An outrigger leg ends in two upright steel side plates, each 5 mm thick, with 114 mm between them. They need a sole that carries them on a rubber pad.

Datum is the middle of the pad, with x pointing away from the machine. The side plates' lower edges run from x = −73 to x = +33 and can be cut to any height. The pad is 152 mm long in x, 136 mm wide and 18 mm thick. It wears out and is changed from below. It has two 9 mm holes at x = ±45, with bolt seats that leave 7 mm of pad under the head.

One foot may carry 14.4 kN, and it may come down on a single lump of concrete. The site is wet. We need 600 a year.

A single lump is the hard case. With 14.4 kN halfway between side plates 119 mm apart on centres, a 10 mm plate 160 mm long, less its two 8 mm bolt holes, sees 14,400 × 119 / 4 / (144 × 10² / 6) = 179 MPa. At the pad's outer edge, 43 mm beyond the side plates' ends, the lump gives 14,400 × 43 / (144 × 10² / 6) = 258 MPa. S355 stands both.

The plate is 160 x 144 mm, which covers the pad with 4 mm to spare all round. It also leaves 10 mm outside each side plate for the weld. The corners have 14 mm radii so that they don't catch.

The pad is held by two M8 bolts from below, into threads in the plate at x = ±45. A 16 mm bolt passes 7 mm of pad and takes 9 mm of thread, and its end stays inside the plate. Laser cutting and two tapped holes are all the work.

CAD program (OpenSCAD, mm):

```openscad
// Foot.

$fn = 96;

FOOT_T = 10;
FOOT_SCREWS = [[-45, 0], [45, 0]];
eps = 0.01;

module window(w, h, r) {
    offset(r) square([w - 2 * r, h - 2 * r], center = true);
}

module holes(d, places, z0, z1) {
    for (p = places)
        translate([p[0], p[1], z0]) cylinder(d = d, h = z1 - z0);
}

difference() {
    linear_extrude(FOOT_T) window(160, 144, 14);
    holes(8, FOOT_SCREWS, -eps, FOOT_T + eps);
}
```
